Two live bus bars run close above the earthed steel pan of a 230 V panelboard. An insulating layer is needed between them.

Positions are in the panel's x (across) and y (up), in mm:

- Bars: x = ±25 to ±45, y = -256 to 70, undersides 3.8 above the pan. Above y = 46 nothing else lies under them.
- From any bar edge, bare steel must be at least 12.7 away, or covered.
- Moulded bar supports, 124 wide, stand on this piece from y = -258 to 46 and hold it down. Their M4 screws pass into the pan at x = ±55, y = -237.6, -177.6, -136, -76, -34.4 and 25.6.
- Room on the pan: x = ±86, y = -280 to 96.
- The supports allow for a layer of up to 1 mm.
- Dry indoor air, warm from the bars. No load but the supports' clamping.
- Yearly need: 2,000.

The piece only has to cover steel and be clamped flat, so it is a die-cut sheet. Vulcanised fibre 0.8 mm thick is tough enough to be screwed down under the supports, and cuts cleanly.

The outline follows from the 12.7 mm rule. At 130 mm wide it reaches 20 mm past the bars' outer edges. From y = -272 to 85 it reaches 16 mm past their lower ends and 15 mm past their upper ends. The upper end matters most: there the bars leave their supports, and with only 3.8 mm between them and the pan the sheet alone guards it.

Twelve holes of 5.5 mm clear the M4 screws with 0.75 mm all round, so the sheet needs no careful placing. The corners have a radius of 3 mm.

CAD program (FreeCAD, mm):

```python
"""Bus barrier."""

import FreeCAD as App
import Part
from FreeCAD import Vector

SIDES = (-1, 1)
CLEAR = {3: 3.4, 4: 4.5, 5: 5.5, 6: 6.6, 8: 9}  # clearance holes, ISO 273
COLUMN_Y = -106
POLE_PITCH = 25.4
FIBRE_T = 0.8
BARRIER_W = 130
BARRIER_ENDS = (-272, 85)
SUPPORT_L = 4 * POLE_PITCH
SUPPORT_HOLES = (110, 60)
SUPPORT_YS = [COLUMN_Y + k * SUPPORT_L for k in (-1, 0, 1)]
SUPPORT_SCREWS = [(i * SUPPORT_HOLES[0] / 2, y + j * SUPPORT_HOLES[1] / 2) for y in SUPPORT_YS for i in SIDES for j in SIDES]


barrier = Part.makeBox(
    BARRIER_W,
    BARRIER_ENDS[1] - BARRIER_ENDS[0],
    FIBRE_T,
    Vector(-BARRIER_W / 2, BARRIER_ENDS[0], 0),
)
corners = [e for e in barrier.Edges if abs(e.Length - FIBRE_T) < 1e-6]
barrier = barrier.makeFillet(3, corners)
holes = [Part.makeCylinder(CLEAR[5] / 2, FIBRE_T + 2, Vector(x, y, -1)) for x, y in SUPPORT_SCREWS]
barrier = barrier.cut(holes)

result = barrier
Part.show(result)
```
